- Job: a ring in the stack of a molecular vacuum pump. It holds two stator discs apart and lets gas in between them.
- Datum: the underside of the lower disc, z up.
- Lower disc: two halves, together 78.9 mm across and 3 mm thick, which the ring must centre and press down. The upper disc rests on the ring at z 26.
- Casing: bore 84 mm, with a single 12 mm port in its side at z 17.
- Rotor blades 72 mm across turn inside at 72,000 rpm, at z 4 to 7.
- A spring presses the stack with 150 N.
- The ring may end up at any angle to the port. High vacuum, no lubricant.
- 600 a year.

The gas must get in whichever way the ring is turned. So a channel 13 mm wide runs round the outside at the port's height, and four 12 mm holes lead inward from it. The holes open at z 11 to 23, above the blades and below the upper disc.

I turn the ring from 6061 tube, bare for vacuum, and drill the holes in a jig. It is 83.94 mm outside, a sliding fit in the casing. The 74 mm bore leaves 1 mm round the blade tips.

Underneath, a recess of 79 mm, 2.9 mm deep, keeps the two halves together. Its skirt stops 0.1 mm short, so the spring's force goes through the disc and not past it.

Under the channel 2.5 mm of wall remain, far more than 150 N needs.

The part in FreeCAD (millimetres):

```python
"""Port spacer."""

import FreeCAD as App
import Part
from FreeCAD import Vector

HEAD_Z = 703
FLOOR_T = 3
HEAD_FLOOR = HEAD_Z + FLOOR_T
PORT_D = 12
FINE_Z = 849
TURBO_BORE = 84
MOUNT_H = 15
CARRIER_T = 6
TURBO_Z = HEAD_FLOOR + MOUNT_H + CARRIER_T
ROW_H = 3
STAGE = 8
STATOR_D = 79
STATOR_BORE = 74
SKIRT_GAP = 0.1
SLEEVE_Z = (22, 89)
LOWER_ROWS, UPPER_ROWS = [SLEEVE_Z[1] + STAGE * k for k in range(3)], [131 + STAGE * k for k in range(4)]
STACK_D = TURBO_BORE - 0.06
CHANNEL = (TURBO_BORE - 5, PORT_D + 1)
X = Vector(1, 0, 0)
Y = Vector(0, 1, 0)


def disc(d, z0, z1):
    return Part.makeCylinder(d / 2, z1 - z0, Vector(0, 0, z0))


def ring(bore, d, z0, z1):
    return disc(d, z0, z1).cut(disc(bore, z0, z1))


def port_channel(z):
    return ring(CHANNEL[0], TURBO_BORE, z - CHANNEL[1] / 2, z + CHANNEL[1] / 2)


def port_ring(body, z):
    """A channel round the outside and four holes, so that a port is open at any angle."""
    body = body.cut(port_channel(z))
    body = body.cut(Part.makeCylinder(PORT_D / 2, TURBO_BORE, Vector(0, -TURBO_BORE / 2, z), Y))
    return body.cut(Part.makeCylinder(PORT_D / 2, TURBO_BORE, Vector(-TURBO_BORE / 2, 0, z), X))


def spacer_ring(height):
    """It bears on its stator; the skirt only centres the halves."""
    return ring(STATOR_BORE, STACK_D, SKIRT_GAP, height).cut(disc(STATOR_D, 0, ROW_H))


spacer = spacer_ring(UPPER_ROWS[0] - LOWER_ROWS[-1])
spacer = port_ring(spacer, FINE_Z - TURBO_Z - LOWER_ROWS[-1])

result = spacer.removeSplitter()
Part.show(result)
```
